What closes the outside of a robot's largest joints is this ring. It keeps dust and splashes out of a bolt groove, and fingers off its edges.

It sits on a thin plastic band, 147.2 mm across and 7.7 mm wide, whose two ends leave a 2.6 mm slit. One side stands against a step on the housing, which is 150 mm across. On the other, 8.0 mm from that step, a 149 mm rim turns at up to 120°/s and must not be rubbed. At a third place the same ring sits on a plain aluminium rim, 147.2 mm across and 10 wide.

The joint is closed when the ring goes on, so it has to come over the 150 mm housing and past its side branch by hand, and off again at service, without tools. It may stand up to 2 mm proud. Expect traces of grease and cleaning fluid. Order quantity: 4,500 a year.

An endless ring that passes over a larger body and then grips must be rubber, and grease points to nitrile. Moulded in one piece, it has no joint to open over the slit in the band.

The bore is 145.8 mm, 1.4 mm under its seat, so it holds itself and the band by its own tension. Passing the 150 mm barrel stretches it by 4.2 / 145.8, about 3%. Getting it aslant past the side branch takes more, which nitrile also bears.

It is 7.7 mm wide, as wide as the band, and so stays 0.3 mm off the turning rim. That gap is open all round: the ring holds off coarse dirt and most of a splash, but fine dust and some water still reach the groove, and the joint's rotary seal behind it must keep them from the gear. The outer edge on that side has a 0.3 mm chamfer. Moulded 150.2 mm outside, its section is 2.2 mm thick; on its seat it stands roughly 0.8 mm proud of the housing. The 10 mm rim takes the same ring, so one mould serves all three places.

The model, in CadQuery:

```python
"""Large cover ring."""

import cadquery as cq

STRETCH = 1.4
LIP = 1.5  # step that carries the slide ring
SLIDE_T = 1
COVER_T = 1.5

d = 150
groove = 6.5
ring_d = d + 0.2
lip_d = ring_d - 2 * (COVER_T + SLIDE_T)
ring_w = LIP + groove - 0.3
bore = lip_d + 2 * SLIDE_T - STRETCH

result = (
    cq.Workplane("XY")
    .circle(ring_d / 2)
    .extrude(ring_w)
    .faces(">Z")
    .edges()
    .chamfer(0.3)
    .faces(">Z")
    .workplane()
    .hole(bore)
)
```
